The base of a height-adjustable care bed has two side rails, 40 mm deep, with their inner faces 305 mm either side of the bed's middle; this cross member joins them and takes the push of the lift motor. The motor's bracket sits on its side face at mid-height, 24 mm off the middle, and pushes almost horizontally with up to 10 kN, while two plates that hold the lift arms' pivots sit astride it 213.5 mm either side of the middle. It is used indoors and wiped down, and 2,000 are needed a year.

The push bends the beam sideways, so it needs as much strength across as it has upright. A square tube gives that, and 40 x 40 mm matches the depth of the rails.

If the ends are taken as hinged, 10 kN near the middle of 610 mm gives about 1,516 N·m. With a 4 mm wall the section modulus is 5,800 mm³ and the stress 261 MPa, under the 355 MPa yield of S355 steel. A 2 mm wall has 3,540 mm³ and would reach about 430 MPa.

The tube is sawn square to 610 mm, so that it butts against both rails for welding. It has no holes, as the brackets are welded on too. It is powder-coated with the finished base.

CAD program (OpenSCAD, mm):

```openscad
// Thrust beam.

$fn = 96;

BASE_TUBE = [30, 40, 2];
HEAVY_TUBE = [40, 40, 4];
CORNER = 1.5;  // corner radius of a tube, in walls
BASE_Y = 320;
BASE_BEAM_L = 2 * BASE_Y - BASE_TUBE[0];

w = HEAVY_TUBE[0];
h = HEAVY_TUBE[1];
wall = HEAVY_TUBE[2];

module rounded_rect(w, h, r) {
    offset(r = r)
        square([w - 2 * r, h - 2 * r], center = true);
}

module bore() {
    rounded_rect(w - 2 * wall, h - 2 * wall, (CORNER - 1) * wall);
}

rotate([90, 0, 90])
    linear_extrude(height = BASE_BEAM_L, center = true)
        difference() {
            rounded_rect(w, h, CORNER * wall);
            bore();
        }
```
